A roller pressed into running V-belts engages a mulcher's drive. This part swings the roller, pulled by a spring.

- Pivot (the datum): a fixed bush of 18 mm diameter with a journal 8.4 mm long between two faces.
- Roller: its M12 axle bolt is 116 mm from the pivot. The roller's middle plane lies 47 mm to one side of the part's.
- Spring: it hooks on 60 mm from the pivot, 89 degrees round from the roller. It is wound from 3 mm wire, its hook is 16 mm wide inside, and it pulls with 250 N at 78 degrees to its arm.
- The belts answer with about 150 N on the roller.
- Swing: 23 degrees. Dust and belt debris.
- Quantity: 300 a year.

This is a bell crank. The spring gives 250 × 0.060 × sin 78° = 14.7 N m about the pivot. The roller hangs 47 mm to the side, so the belts also twist the arm with 150 × 0.047 = 7 N m. If it gave way, the roller would run askew on the belts.

I cut it from 8 mm S235 plate, which fills the bush's journal with 0.4 mm of play. The roller's arm is about 39 mm wide, and the twist makes 3 × 7,000 / (39 × 8²) = 8 MPa. Stiffness, not strength, sets this section.

The pivot hole is 18.3 mm and the roller's is 13 mm. The spring's arm narrows to a finger with a 6.5 mm end radius, which fits inside the hook. Its 5.2 mm hole is drilled, because the hook moves in it and a laser-cut edge would wear the wire.

The model, in FreeCAD:

```python
"""Clutch arm, drawn in the machine's side view: the pivot lies at (-328, 345), not at the origin. The plate rises from z = 0, and the roller hangs on its +z side."""

import math
import FreeCAD as App
import Part
from FreeCAD import Vector

CLEAR = {4: 4.5, 6: 6.6, 8: 9, 10: 11, 12: 13, 16: 16.5, 20: 20.5}  # holes for bolts
CLUTCH_PIVOT = Vector(-328, 345, 0)
CLUTCH_T = 8
CLUTCH_BUSH = (18, 12.2)
CLUTCH_ARM = (116, 142)
CLUTCH_EYE_ARM = (60, 53)
CLUTCH_EYE_D = 5.2
CABLE_TURN = -25


def polar(centre, radius, angle):
    return centre + Vector(radius * math.cos(math.radians(angle)), radius * math.sin(math.radians(angle)), 0)


def heading(a, b):
    return math.degrees(math.atan2(b.y - a.y, b.x - a.x))


def drop(a, ra, b, rb):
    """A plate that tapers from radius ra at a to radius rb at b."""
    along = heading(a, b)
    spread = math.degrees(math.acos((ra - rb) / a.distanceToPoint(b)))
    a1, a2 = polar(a, ra, along - spread), polar(a, ra, along + spread)
    b1, b2 = polar(b, rb, along - spread), polar(b, rb, along + spread)
    edges = [
        Part.LineSegment(a1, b1).toShape(),
        Part.Arc(b1, polar(b, rb, along), b2).toShape(),
        Part.LineSegment(b2, a2).toShape(),
        Part.Arc(a2, polar(a, ra, along + 180), a1).toShape(),
    ]
    return Part.Face(Part.Wire(edges)).extrude(Vector(0, 0, CLUTCH_T))


def hole(d, point):
    return Part.makeCylinder(d / 2, CLUTCH_T + 2, point - Vector(0, 0, 1))


CLUTCH_AT, CLUTCH_EYE = polar(CLUTCH_PIVOT, *CLUTCH_ARM), polar(CLUTCH_PIVOT, *CLUTCH_EYE_ARM)

elbow = polar(CLUTCH_EYE, -16, CABLE_TURN)
arm = drop(CLUTCH_PIVOT, 20, CLUTCH_AT, 19)
arm = arm.fuse(drop(CLUTCH_PIVOT, 20, elbow, 10)).removeSplitter()
arm = arm.fuse(drop(elbow, 10, CLUTCH_EYE, 6.5)).removeSplitter()
arm = arm.cut(hole(CLUTCH_BUSH[0] + 0.3, CLUTCH_PIVOT))
arm = arm.cut(hole(CLEAR[12], CLUTCH_AT))
arm = arm.cut(hole(CLUTCH_EYE_D, CLUTCH_EYE))  # the spring hooks in here

result = arm
Part.show(result)
```
